- A cricket machine has a screen that rises 450 mm. This piece closes the space below the screen's lower edge when it is down.
- Datum: middle of the front bar's top face; y to the rear, z up.
- Bar: 920 mm long and 50 mm deep, with five 3.8 mm holes at x = 0, ±220 and ±430, y = 5.
- Screen: its back is at y = 9 and its lower edge at z = 175 when down.
- Moving posts behind it: front faces at y = 85.
- Brackets cross from screen to posts from z = 360 upward when down.
- Below them the screen's leads cross to the rear, from z = 290 upward when down.
- Struck by 160 g balls at up to 35 m/s; dust and dew.
- Yearly need: 40.

The piece stands below the 76 mm between the screen's back and the moving posts, and must touch neither as they travel. One fold does it: a lip on the bar and an upright sheet behind and below the screen. It is 2 mm 5052 aluminium, laser cut, folded and powder coated.

The 48 mm lip puts the upright's rear face at y = 33. In depth that leaves 22 mm to the screen and 52 mm to the posts. At 165 mm high it ends 10 mm below the lowered screen and posts, 195 mm below the brackets and 125 mm below the leads.

It is 910 mm wide, 5 mm short of the bar at each end. The upper corners are rounded to 20 mm. Five 5.5 mm holes take self-tapping screws from above, so a damaged apron is quickly changed.

The upright is free along its top, and a hard hit will dent and bend it. A 160 g ball at 35 m/s brings 98 J. An upright of 262 mm would overlap the lowered screen by 87 mm, but it springs back from 14 J at most, and 35 J more fold its full width back by the 52 mm to the posts. A hit while the screen is up could so leave its top under the posts, which would then come down on it.

At 165 mm neither screen nor posts can land on it however it is bent, and no ball in level flight passes the 10 mm slit while the upright is straight. But between its side rails the screen's back lies 80 mm further forward, and a 72 mm ball that rises there at about 40° or more can pass over the upright. A taller one would stop steeper balls but could end under the posts, so whether this is enough is for the lead engineer to decide.

The 165 mm sheet springs back from 9 J at most, and 54 J more push its top back by 50 mm. It then lets through balls that rise at only about 20°, so how far a hit bends it has to be tested.

CAD program (FreeCAD, mm):

```python
"""Apron. From the heel of its fold, which is 33 behind the brief's datum and level with it.

RAIL_TOP and APRON_TOP count from the floor, 130 below that datum; APRON_Y and APRON_SCREW_Y from 115 in front of it.
"""

import math

import FreeCAD as App
import Part
from FreeCAD import Vector

CLEAR = {3: 3.4, 4: 4.5, 5: 5.5, 6: 6.6, 8: 9, 10: 11, 16: 17.5}  # clearance holes
RAIL_TOP = 130
APRON_Y, APRON_T, APRON_HALF, APRON_TOP, APRON_LIP = 148, 2, 455, 295, 48  # its top ends 10 below the lowered screen and posts
APRON_SCREWS_X, APRON_SCREW_Y = (-430, -220, 0, 220, 430), 120


def folded(x, lip, high, t):
    """The section of a folded sheet at x: its outer faces meet at the heel, t is also the inside radius."""
    r = 2 * t  # outside radius
    c = math.sqrt(0.5)

    def at(y, z):
        return Vector(x, y, z)

    def bend(start, radius, end):
        return Part.Arc(start, at(-r + radius * c, r - radius * c), end).toShape()

    near = [at(-lip, 0), at(-r, 0), at(0, r), at(0, high)]
    far = [at(-t, high), at(-t, r), at(-r, t), at(-lip, t)]
    return Part.Face(Part.Wire([
        Part.makeLine(near[0], near[1]),
        bend(near[1], r, near[2]),
        Part.makeLine(near[2], near[3]),
        Part.makeLine(near[3], far[0]),
        Part.makeLine(far[0], far[1]),
        bend(far[1], t, far[2]),
        Part.makeLine(far[2], far[3]),
        Part.makeLine(far[3], near[0]),
    ]))


high = APRON_TOP - RAIL_TOP
apron = folded(-APRON_HALF, APRON_LIP, high, APRON_T).extrude(Vector(2 * APRON_HALF, 0, 0))

# rounded top corners
corners = [
    e for e in apron.Edges
    if abs(e.CenterOfMass.z - high) < 0.01 and abs(abs(e.CenterOfMass.x) - APRON_HALF) < 0.01
]
apron = apron.makeFillet(20, corners)

# screw holes
holes = [
    Part.makeCylinder(CLEAR[5] / 2, 10, Vector(x, APRON_SCREW_Y - APRON_Y, -5))
    for x in APRON_SCREWS_X
]
apron = apron.cut(holes)

result = apron
Part.show(result)
```
